This is the front band of a robotic mower's outer shell. It meets obstacles, carries the charging contacts and keeps toes off the blade at the sides, but lets grass in. Measure x aft from the drive axle, y from the middle, z from the lawn, in mm.

The shell ends in the plane z = 158 + 0.112x. Six M6 inserts face down 1 above it, at x -426, y ±50; x -310, y ±160; x -190, y ±190. The shell gives 10 aft at 220 N, then must stop against a fixed tower, front at x -403. Two contact plates, 62 × 18 × 1, rolled to radius 130 and with M4 studs, sit at x -434.5, y ±105, z 86, turned 36° outward. The blade sweeps a radius of 125 about x -180, with its tips between z 25 and 60. Wheel-arch skirts start at x -191, z 31; their front edge slopes up to x -154, z 99, and the arch goes on up from there.

Outdoors; 3,000 a year.

Knocks are the daily load, so the band is moulded in PP, which bends and recovers, with a 3 mm wall.

A flange runs inward under the shell's edge and carries six thickened screw pads. Their 7.6 holes give each M6 screw over 0.7 of play all round for moulding tolerance. In the middle the flange grows a tongue 48 wide that ends at x -413. That leaves 10 to the tower, so the tongue sets the end of the shell's travel.

At the nose the lower edge stays at z 63 so that grass passes under. The blade is 157 behind the front there. Beside the blade nine teeth on each side, at a pitch of 16.7, reach down to z 33. A rib behind each tooth, 1.2 thick at its foot and 1.7 at the tooth's root, makes that root at least five times as stiff as the bare wall. With the blade at its lowest, the tips still run 8 below the teeth; longer teeth would drag in the lawn.

Raised bezels surround the contact plates. The stud holes are drilled after moulding.

The part in build123d (millimetres):

```python
"""Bumper, with the holes for the contacts' studs. With drilled = False it is the bare moulding, without them."""

import math
from bisect import bisect
from build123d import *

SIDES = (-1, 1)
DRAFT = 1.0
PIN_DRAFT = 0.6
WALL = 3.0
BAND_Z0, BAND_SLOPE = 158, 0.112  # the sloping plane in which shell and bumper meet
LEG_LEAN = 5
SKIRT = [(-191, 31), (-113, 31), (-145, 99), (-154, 99)]  # x, z
BUMP_TRAVEL = 10
BUMPER = [(-456, 0), (-453, 40), (-445, 76), (-429, 105), (-404, 131), (-378, 150), (-340, 170), (-305, 185), (-265, 198), (-205, 212), (-160, 218), (-130, 220)]  # x, y
BUMPER_LEAN, BUMPER_EDGE, BUMPER_FLANGE = 0.05, (3.5, 4.5), 32
CAP_X, CAP_Y, CAP_PROUD = -403, 66, 3
LIP_X, LIP_PROUD, LIP_Z = -314, 4, (69, 74)
BUMPER_FOOT_Z, COMB_X, COMB_END_X = 63, -354, -195
RECESS = [(-286, 150), (-272, 93, 8), (-120, 98), (-120, 150)]
RECESS_DEEP, RIB_X, RIB_PITCH, RIBS = 3.5, -270, 14.8, 8
TOOTH_X, TOOTH_PITCH, TEETH, TOOTH_W, TOOTH_Z = -338.5, 16.7, 9, 8, 33
TOOTH_RIB = (1.2, 4.5)  # thick, deep
BUMPER_SCREWS = [(-426, 50), (-310, 160), (-190, 190)]
CONTACT_AT, CONTACT_ANGLE, CONTACT_R, CONTACT = (-434.5, 104.8, 86), 36, 130, (62, 18, 1.0)  # middle of its back, heading, radius, length x height x sheet
CONTACT_CORNER, CONTACT_BEZEL = 2.5, (2.5, 1.6)  # bezel: wide, high
CONTACT_SEAT, CONTACT_HOLE = 3.9, (4.5, 8)  # from the plate to its washer; hole for its stud, and countersink for the weld
CASTOR_X = -384
TOWER_D = 40


def smooth(table):
    """The natural cubic spline through a table of (t, value)."""
    t, v = zip(*sorted(table))
    n, h = len(t), [b - a for a, b in zip(t, t[1:])]
    up, rhs, bend = [0.0] * n, [0.0] * n, [0.0] * n
    for i in range(1, n - 1):
        pivot = 2 * (h[i - 1] + h[i]) - h[i - 1] * up[i - 1]
        up[i] = h[i] / pivot
        rhs[i] = (6 * ((v[i + 1] - v[i]) / h[i] - (v[i] - v[i - 1]) / h[i - 1]) - h[i - 1] * rhs[i - 1]) / pivot
    for i in range(n - 2, 0, -1):
        bend[i] = rhs[i] - up[i] * bend[i + 1]

    def value(at):
        i = min(max(bisect(t, at) - 1, 0), n - 2)
        b = (at - t[i]) / h[i]
        return (1 - b) * v[i] + b * v[i + 1] + (((1 - b) ** 3 - 1 + b) * bend[i] + (b ** 3 - b) * bend[i + 1]) * h[i] ** 2 / 6
    return value


def tan(degrees):
    return math.tan(math.radians(degrees))


def polar(r, degrees, centre=(0, 0)):
    return centre[0] + r * math.cos(math.radians(degrees)), centre[1] + r * math.sin(math.radians(degrees))


def both(points):
    """Each point on the left and on the right, or once if it lies in the middle."""
    return [(p[0], s * p[1], *p[2:]) for p in points for s in (SIDES if p[1] else [1])]


def rect(x0, x1, y0, y1, r=0):
    return [(x0, y0, r), (x1, y0, r), (x1, y1, r), (x0, y1, r)]


def outline(corners, grow=0.0):
    """The face inside corners (u, v) or (u, v, radius), with its sides moved out by grow."""
    if sum(a[0] * b[1] - b[0] * a[1] for a, b in zip(corners, corners[1:] + corners[:1])) < 0:
        corners = corners[::-1]
    points, turns = [Vector(*c[:2]) for c in corners], []
    for i, p in enumerate(points):
        come, go = (p - points[i - 1]).normalized(), (points[(i + 1) % len(points)] - p).normalized()
        out = Vector(come.Y + go.Y, -come.X - go.X) / (1 + come.dot(go))
        way, r = math.copysign(1, come.cross(go).Z), corners[i][2] if len(corners[i]) > 2 else 0
        p, r = p + out * grow, r and max(r + way * grow, 0.5)
        back = r * math.sqrt((1 - come.dot(go)) / (1 + come.dot(go)))
        turns.append((p - come * back, p + out.normalized() * way * r * (1 - out.length), p + go * back, r))
    edges = []
    for i, (a, middle, b, r) in enumerate(turns):
        edges += [Edge.make_line(turns[i - 1][2], a)] + ([Edge.make_three_point_arc(a, middle, b)] if r else [])
    return Face(Wire(edges))


def slab(face, z0, z1, draft=0.0):
    """A prism along z that narrows by its draft from z0 toward z1."""
    face = outline(face) if isinstance(face, list) else face
    way = Vector(0, 0, abs(z1 - z0))
    solid = Solid.extrude_taper(face, way, draft) if draft else Solid.extrude(face, way)
    return (solid if z1 > z0 else solid.mirror(Plane.XY)).translate((0, 0, z0))


def across(face, y0, y1, draft=0.0):
    """The same along y, from an outline in x and z."""
    return slab(face, -y0, -y1, draft).rotate(Axis.X, 90)


def along(face, x0, x1, draft=0.0):
    """The same along x, from an outline in y and z."""
    return slab(face, x0, x1, draft).moved(Plane.YZ.location)


def post(x, y, d, z0, z1, draft=0.0):
    """A round post or core pin, d across at z0, that narrows by its draft toward z1 (widens, if negative)."""
    base, high = Plane((x, y, z0), (1, 0, 0), (0, 0, math.copysign(1, z1 - z0))), abs(z1 - z0)
    return Solid.make_cone(d / 2, d / 2 - high * tan(draft), high, base) if draft else Solid.make_cylinder(d / 2, high, base)


def turned(profile):
    """A solid of revolution about z, from corners (radius, z) or (radius, z, corner radius)."""
    return Solid.revolve(outline(profile).rotate(Axis.X, 90), 360, Axis.Z)


def pair(*solids):
    """The right-hand solids and their mirror images."""
    return [*solids, *(s.mirror(Plane.XZ) for s in solids)]


def stroke(points):
    return Edge.make_line(*points) if len(points) == 2 else Edge.make_spline(list(points), parameters=list(range(len(points))))


def spread(a, b, count):
    return [a + (b - a) * k / (count - 1) for k in range(count)]


def band_z(x):
    return BAND_Z0 + BAND_SLOPE * x


bumper_run = [(-k, x, -y) for k, (x, y) in enumerate(BUMPER) if k] + [(k, x, y) for k, (x, y) in enumerate(BUMPER)]
bumper_x, bumper_y = smooth([(k, x) for k, x, y in bumper_run]), smooth([(k, y) for k, x, y in bumper_run])
bumper_t = smooth([(x, k) for k, (x, y) in enumerate(BUMPER) if k > 4])


def bumper_point(t, out, height):
    """The point that lies out from the plan curve, on the leaning face, at height(x)."""
    p = Vector(bumper_x(t), bumper_y(t))
    n = Vector(bumper_y(t - 0.01) - bumper_y(t + 0.01), bumper_x(t + 0.01) - bumper_x(t - 0.01)).normalized()
    q = p + n * (out + BUMPER_LEAN * (band_z(p.X) - height(p.X)))
    return Vector(q.X, q.Y, height(q.X))


def bumper_mass(levels, past=0.0):
    """A solid inside the bumper's plan; levels are (out, height) from the bottom up."""
    wires, end = [], len(BUMPER) - 1 + past
    for out, height in levels:
        points = [bumper_point(t, out, height) for t in spread(-end, end, 4 * len(BUMPER) - 3)]
        wires.append(Wire([stroke(points), stroke([points[-1], points[0]])]))
    return Solid.make_loft(wires, ruled=True)


def level(z):
    return lambda x: z


def below_band(drop):
    return lambda x: band_z(x) - drop


def bumper_body(wall=0.0):
    """The band with its two proud corner caps, foot lip and side recesses, or the room inside its wall."""
    wide, deep = BUMPER_EDGE
    foot, past = level(TOOTH_Z - 8 - wall), wall / 10

    def band(out):
        return bumper_mass([(out - wall, foot), (out - wall, below_band(deep + 0.4 * wall)), (out - wide - 0.6 * wall, below_band(wall))], past)

    def lip(out):
        return bumper_mass([(out + LIP_PROUD - wall, foot), (out + LIP_PROUD - wall, level(LIP_Z[0] - 0.4 * wall)), (out - 2 - wall, level(LIP_Z[1] + 2 - 0.4 * wall))], past)

    def ahead_of(x, lean):
        return across([(-500, 0), (x - 0.9 * wall + lean * 85, 0), (x - 0.9 * wall - lean * 85, 170), (-500, 170)], -250, 250)

    with BuildPart() as body:
        add(band(0))
        add(lip(0).intersect(ahead_of(LIP_X, 0.03)))
        middle = along([(s * (CAP_Y + 0.9 * wall + dy), z) for s, dy, z in ((-1, -6, 0), (1, -6, 0), (1, 6, 170), (-1, 6, 170))], -500, -100)
        add(band(CAP_PROUD).cut(middle).fuse(lip(CAP_PROUD - 0.5)).intersect(ahead_of(CAP_X + 4, 0.1)))
        floor = bumper_mass([(-RECESS_DEEP - wall, foot), (-RECESS_DEEP - wall, below_band(1.5 + wall)), (-RECESS_DEEP - wall - 5, below_band(wall - 3.5))], past + 0.1)
        add(pair(across(outline(RECESS, wall), 150, 240).cut(floor)), mode=Mode.SUBTRACT)
    return body.part


def comb_cut():
    """All that lies below the bumper's lower edge, between its teeth and behind its ends."""
    edge = [(-500, BUMPER_FOOT_Z), (COMB_X, BUMPER_FOOT_Z)]
    for k in range(TEETH):
        x, half = TOOTH_X + k * TOOTH_PITCH, TOOTH_W / 2
        edge += [(x - half - 0.6, BUMPER_FOOT_Z, 2)] * bool(k) + [(x - half + 0.1, TOOTH_Z, 1.5), (x + half - 0.1, TOOTH_Z, 1.5), (x + half + 0.6, BUMPER_FOOT_Z, 2)]
    (x0, z0), _, _, (x3, z3) = SKIRT
    edge += [(COMB_END_X, BUMPER_FOOT_Z, 2), (x0 - 2.5, z0 + 2), (x0, z0 + 2), (x3 - 0.8, z3 + 0.4), (x3 - 0.8 + 60 * tan(LEG_LEAN), z3 + 60)]
    return across(edge + [(-60, z3 + 60), (-60, 0), (-500, 0)], -300, 300)


def tooth_rib(x):
    """The rib behind a tooth of the comb."""
    (thick, deep), y, foot = TOOTH_RIB, bumper_y(bumper_t(x)), TOOTH_Z + 3
    blade = slab(rect(x - thick / 2, x + thick / 2, 140, 240), foot - 1, 150, -0.5)
    return blade.intersect(along([(235, foot), (y, foot), (y - deep, BUMPER_FOOT_Z), (y - deep - 1, 145), (235, 145)], x - 5, x + 5)).solids()[0]


def contact_place(side=1):
    """x along the contact plate, y up, z out of the bumper's corner; the origin lies in the middle of the plate's back."""
    x, y, z = CONTACT_AT
    nx, ny = polar(1, 180 - CONTACT_ANGLE)
    return Plane((x, side * y, z), (-side * ny, nx, 0), (nx, side * ny, 0)).location


def contact_drum(out):
    return Solid.make_cylinder(CONTACT_R + out, 60, Plane((0, -30, -CONTACT_R), (1, 0, 0), (0, 1, 0)))


def bumper_screw_z(x):
    return band_z(x) - WALL - 0.6


def contact_window(grow):
    """The right contact plate as seen from the front, with room round it."""
    long, high, _ = CONTACT
    inner, outer = ((contact_place() * Pos(s * long / 2, 0, z)).position.Y for s, z in ((1, -4), (-1, -2.4)))
    return outline(rect(inner, outer, CONTACT_AT[2] - high / 2, CONTACT_AT[2] + high / 2, CONTACT_CORNER), grow)


drilled = True

bezel_wide, bezel_high = CONTACT_BEZEL
back = CONTACT_AT[0] + 32
with BuildPart() as bumper:
    add(bumper_body())
    # Ribs in the side recesses
    for k in range(RIBS):
        low = bumper_point(bumper_t(RIB_X + k * RIB_PITCH + 2), -RECESS_DEEP - 0.3, level(91))
        top = bumper_point(bumper_t(RIB_X + k * RIB_PITCH + 0.5), -RECESS_DEEP - 0.3, below_band(6))
        add(pair(Solid.make_cone(2.1, 1.1, (top - low).length, Plane(low, z_dir=top - low))))
    # Bezels round the contact plates
    add(pair(along(contact_window(0.8 + bezel_wide), back, back - 60, PIN_DRAFT).intersect(contact_drum(bezel_high).moved(contact_place())).solids()[0]))
    add(bumper_body(WALL).cut(*pair(*(tooth_rib(TOOTH_X + k * TOOTH_PITCH) for k in range(TEETH)))), mode=Mode.SUBTRACT)
    # Seats of the contact nuts and of the screws under the flange
    pad = Solid.extrude(outline([(-CONTACT_SEAT, -5), (-2, -5), (-3.2, 20), (-CONTACT_SEAT - 0.1, 20), (-CONTACT_SEAT, 5)]), Vector(0, 0, 12)).moved(Plane((6, 0, 0), (0, 0, 1), (-1, 0, 0)).location)
    add(pair(pad.moved(contact_place())))
    add([post(x, y, 13.5, band_z(x) - 1.5, bumper_screw_z(x), DRAFT) for x, y in both(BUMPER_SCREWS)])
    add([post(x, y, 12, band_z(x) - 1.5, band_z(x) + 1, DRAFT) for x, y in both(BUMPER_SCREWS)])
    add([post(x, y, 7.6, bumper_screw_z(x) - 1, band_z(x) + 2, PIN_DRAFT) for x, y in both(BUMPER_SCREWS)], mode=Mode.SUBTRACT)
    if drilled:
        r, sink = (d / 2 for d in CONTACT_HOLE)
        add(pair(turned([(0, -CONTACT_SEAT - 1), (r, -CONTACT_SEAT - 1), (r, r - sink), (sink + 2, 2), (0, 2)]).moved(contact_place())), mode=Mode.SUBTRACT)
    # A tongue of the flange meets the castor's tower at the end of the shell's travel
    tongue = slab(rect(BUMPER[0][0], CASTOR_X - TOWER_D / 2 + 1 - BUMP_TRAVEL, -24, 24, 6), 70, 140)
    add(bumper_mass([(-BUMPER_FLANGE, level(80)), (-BUMPER_FLANGE, below_band(-5))], 0.5).cut(tongue), mode=Mode.SUBTRACT)
    add(comb_cut(), mode=Mode.SUBTRACT)
    add(pair(along(contact_window(0.9), back - 60, back, PIN_DRAFT).cut(contact_drum(0).moved(contact_place()))), mode=Mode.SUBTRACT)

result = bumper.part
```
